The box on top of a servomotor where its cables are connected, IP65, 2,000 a year. Datum: middle of the underside; x to the rear, y across, z up.

- The housing's flat top lies at z = -2. T-slots at y = ±52 take M6 screws. A foam gasket, 3 mm thick when free, seals round the lead hole (32 mm, x = 69) and an earth screw (x = 31), whose angled cable lug rises through the box's floor within 16 mm of the screw's axis.
- Lid joint: a plane through z = 57, falling 15 degrees to the rear, outline 246 x 186 mm; M5 screws at (±105, ±76).
- Towards the shaft end: an M50 gland, 60 mm across, with a lock nut 63.5 mm across its corners, and an M25 plug.
- On one side: an M12 gland and an M17 connector with a 20.5 mm square flange on four M2 screws, in a square of 15.5 mm.
- Inside: a terminal board 34 x 116 mm on two M5 screws 104 mm apart, an M8 earth stud, an M3 terminal strip and an M5 cable clip.

A thin shell with this many bosses suits die casting, in A380 with 3.5 mm walls, a 4 mm floor and 1 degree of draft. Only the joint, the fittings' seats and the holes are machined.

The sloping joint makes the front wall about 90 mm high. The M50 gland sits there at z = 43, on a 64 mm milled seat that ends at 75 mm. A second seat inside leaves 5 mm of wall for the lock nut to clamp. The M25 and M12 entries are tapped. The walls carry raised pads at the fittings, flush with the rim, so the seats can be milled flat.

The four M6 screws stand at x = ±80. Under each, a 16 mm foot stands 2 mm down, so the gasket is squeezed by a third however hard the screws are tightened.

Bosses raise the board 12 mm and the earth stud 18 mm above the floor, to z = 16 and z = 22. The lid's screw posts are cored from below, which avoids thick metal and the pores that come with it.

The part in build123d (millimetres):

```python
"""Terminal box."""

from math import copysign, cos, radians, sin, sqrt, tan
from build123d import *

CAST_DRAFT = 3
SLOT_V = 52
LEAD_HOLE_X, LEAD_HOLE_D = 436, 32
BOX_X, BOX_L, BOX_W, BOX_H, BOX_CORNER = 367, 246, 186, 112, 20
JOINT_H, JOINT_SLOPE, RIM_H, RIM_STEP, BOX_DRAFT, BOX_FOOT = 57, 15, 9, 3, 1, 5
BOX_WALL = 3.5
BOX_FLOOR = 4
NOTCH_U = 95
NOTCH_V = 66
NOTCH_R = 6
LID_SCREWS = [(a * 105, b * 76) for a in (1, -1) for b in (1, -1)]
LID_THREAD = 14
LID_BOSS = 15
POST_CORE_D, POST_CORE_SHORT, POST_CORE_INSET = 10.5, 20, 1  # the screw posts are cored from below
ENTRY_H, GLAND_Y, GLAND_HOLE, GLAND_SEAT, PLUG_Y, PLUG_THREAD, PLUG_SEAT = 43, 37, 50.5, 64, -37, 25, 35
FRONT_SEAT, INNER_SEAT, SIDE_SEAT = -121.4, -116.4, -92.2
FRONT_PAD_W, SIDE_PAD_U, SIDE_PAD_W, PAD_FOOT, PAD_R = 138, -50, 94, 9, 30
SMALL_GLAND_AT = (-66, 51)
SMALL_GLAND_THREAD = 12
SMALL_GLAND_SEAT = 21
SOCKET_AT = (-24, 48)
SOCKET_HOLE = 12
SOCKET_SEAT = 22
SOCKET_SEAT_R = 3.5
SOCKET_SCREW_PITCH = 15.5
SOCKET_THREAD = 3.7
BOX_SCREWS = [(a * 80, b * SLOT_V) for a in (1, -1) for b in (1, -1)]
BOX_SCREW_BOSS = (15, 7)  # across, high
GASKET_GAP = 2
BOX_STOP_D = 16
BOARD_U = -30
BOARD_SCREW_V = 52
BOARD_BOSS = (12, 16)
EARTH_AT = (-78, 0)
EARTH_BOSS = (16, 22)
EARTH_THREAD = 12
STRIP_AT = (-72, -30)
STRIP_BOSS = (7, 14)
P_CLIP_AT = (38, -56)
P_CLIP_BOSS = (10, 23)
BOND_X = 398
BOND_WINDOW = 34
CLEARANCE = {2: 2.4, 3: 3.4, 4: 4.5, 5: 5.5, 6: 6.6}
ON_BASE = (Align.CENTER, Align.CENTER, Align.MIN)
HANGING = (Align.CENTER, Align.CENTER, Align.MAX)


def lean(height, angle):
    return height * tan(radians(angle))


def on_circle(diameter, count, start):
    angles = [radians(start + 360 * k / count) for k in range(count)]
    return [(diameter / 2 * cos(a), diameter / 2 * sin(a)) for a in angles]


SOCKET_POINTS = on_circle(SOCKET_SCREW_PITCH * sqrt(2), 4, 45)


def joint_height(u):
    return JOINT_H - lean(u, JOINT_SLOPE)


def joint_plane(lift=0):
    return Plane((0, 0, JOINT_H + lift), x_dir=(1, 0, -lean(1, JOINT_SLOPE)), z_dir=(lean(1, JOINT_SLOPE), 0, 1))


def box_outline(plane, inset, notch=None):
    """The box's plan, inset from the rim, on a level or sloping plane; notch: inset of the lid's four screw notches, which the box doesn't have."""
    u, v = BOX_L / 2 - inset, BOX_W / 2 - inset
    corner = BOX_CORNER - inset * (2 - sqrt(2))
    if notch is None:
        quarter = [(u, v - corner, 4), (u - corner, v, 4)]
    else:
        quarter = [(u, NOTCH_V - notch, 2), (NOTCH_U - notch, NOTCH_V - notch, NOTCH_R + notch), (NOTCH_U - notch, v, 2)]
    half = quarter + [(-a, b, r) for a, b, r in reversed(quarter)]
    corners = [(a / plane.x_dir.X, b, r) for a, b, r in half + [(-a, -b, r) for a, b, r in half]]
    with BuildSketch(plane) as outline:
        Polygon(*[(a, b) for a, b, r in corners], align=None)
        for a, b, r in corners:
            fillet(outline.vertices().sort_by_distance((a, b, 0))[0], r)
    return outline.sketch


def box_level(z, inset=0):
    """The box's wall at height z."""
    return box_outline(Plane.XY.offset(z), RIM_STEP + inset + lean(joint_height(-BOX_L / 2) - z, BOX_DRAFT))


FRONT_WALL = Plane((FRONT_SEAT, 0, ENTRY_H), x_dir=(0, 1, 0), z_dir=(-1, 0, 0))
SIDE_WALL = Plane((0, SIDE_SEAT, 0), x_dir=(1, 0, 0), z_dir=(0, -1, 0))
BOARD_SCREWS = [(BOARD_U, side * BOARD_SCREW_V) for side in (1, -1)]
FLOOR_THREADS = [(BOARD_SCREWS, BOARD_BOSS, 5, 10), ([EARTH_AT], EARTH_BOSS, 8, EARTH_THREAD + 1), ([STRIP_AT], STRIP_BOSS, 3, 9),
                 ([P_CLIP_AT], P_CLIP_BOSS, 5, 16)]


def gland_pad(plane, middle, width):
    """A U-shaped pad on a wall, flush with the rim."""
    flare = lean(BOX_H, CAST_DRAFT)
    with BuildSketch(plane) as pad:
        with Locations((middle, PAD_FOOT)):
            Polygon((-width / 2, 0), (width / 2, 0), (width / 2 + flare, BOX_H), (-width / 2 - flare, BOX_H), align=None)
        fillet(pad.vertices().group_by(Axis.Y)[0], PAD_R)
    return pad.sketch


def box_casting(stock=0):
    top = joint_height(-BOX_L / 2) + 2
    with BuildPart() as rim:
        with BuildSketch(joint_plane(-RIM_H)):
            Rectangle(2 * BOX_L, 2 * BOX_W)
        extrude(amount=2 * RIM_H)
        extrude(gland_pad(Plane.YZ, 0, FRONT_PAD_W), -BOX_L)
        extrude(gland_pad(Plane.XZ, SIDE_PAD_U, SIDE_PAD_W), BOX_W, both=True)
        loft([box_outline(joint_plane(-top), lean(top, BOX_DRAFT)), box_outline(joint_plane(1), 0)], mode=Mode.INTERSECT)
    with BuildPart() as room:
        loft([box_level(BOX_FLOOR, BOX_WALL + 3), box_level(BOX_FLOOR + 3, BOX_WALL), box_level(top, BOX_WALL)], ruled=True)
        for u, v in LID_SCREWS:
            with BuildSketch(Plane.XY.offset(joint_height(u) + 6)):
                SlotCenterPoint((u + copysign(5, u), v + copysign(5, v)), (u, v), LID_BOSS)
            extrude(amount=-(joint_height(u) + 6), taper=-BOX_DRAFT, mode=Mode.SUBTRACT)
        for points, (across, high), *_ in [*FLOOR_THREADS, (BOX_SCREWS, BOX_SCREW_BOSS)]:
            with Locations(*points):
                Cone(across / 2 + lean(high, CAST_DRAFT), across / 2, high, align=ON_BASE, mode=Mode.SUBTRACT)
    with BuildPart() as box:
        loft([box_level(0, BOX_FOOT), box_level(BOX_FOOT), box_level(top)], ruled=True)
        add(rim.part)
        split(bisect_by=joint_plane(stock), keep=Keep.BOTTOM)
        add(room.part, mode=Mode.SUBTRACT)
        with Locations(*BOX_SCREWS):
            Cone(BOX_STOP_D / 2, BOX_STOP_D / 2 + lean(GASKET_GAP, CAST_DRAFT), GASKET_GAP, align=HANGING)
        for u, v in LID_SCREWS:
            depth = joint_height(u) - POST_CORE_SHORT
            with Locations((u - copysign(POST_CORE_INSET, u), v - copysign(POST_CORE_INSET, v))):
                Cone(POST_CORE_D / 2, POST_CORE_D / 2 - lean(depth, BOX_DRAFT), depth, align=ON_BASE, mode=Mode.SUBTRACT)
    return box.part


with BuildPart() as box:
    add(box_casting())
    with Locations(*BOX_SCREWS):
        Hole(CLEARANCE[6] / 2)
    with Locations((LEAD_HOLE_X - BOX_X, 0)):
        Hole(LEAD_HOLE_D / 2)
    with Locations((BOND_X - BOX_X, 0)):
        Hole(BOND_WINDOW / 2)
    for points, (_, high), thread, depth in FLOOR_THREADS:
        with Locations(*[(u, v, high) for u, v in points]):
            Hole(thread / 2, depth)
    with Locations(*[(u, v, joint_height(u)) for u, v in LID_SCREWS]):
        Hole(5 / 2, LID_THREAD)
    for wall, at, seat, hole in ((FRONT_WALL, (GLAND_Y, 0), GLAND_SEAT, GLAND_HOLE), (FRONT_WALL, (PLUG_Y, 0), PLUG_SEAT, PLUG_THREAD),
                                 (SIDE_WALL, SMALL_GLAND_AT, SMALL_GLAND_SEAT, SMALL_GLAND_THREAD)):
        with Locations(wall.location * Pos(*at)):
            Cylinder(seat / 2, RIM_STEP, align=ON_BASE, mode=Mode.SUBTRACT)
            Hole(hole / 2, 9)
    with Locations(Plane((INNER_SEAT, GLAND_Y, ENTRY_H), z_dir=(1, 0, 0))):
        Cylinder(GLAND_SEAT / 2, RIM_STEP, align=ON_BASE, mode=Mode.SUBTRACT)
    with BuildSketch(SIDE_WALL):
        with Locations(SOCKET_AT):
            RectangleRounded(SOCKET_SEAT, SOCKET_SEAT, SOCKET_SEAT_R)
    extrude(amount=RIM_STEP, mode=Mode.SUBTRACT)
    with Locations(SIDE_WALL.location * Pos(*SOCKET_AT)):
        Hole(SOCKET_HOLE / 2, 9)
        with Locations(*SOCKET_POINTS):
            Hole(2 / 2, SOCKET_THREAD)

result = box.part
```
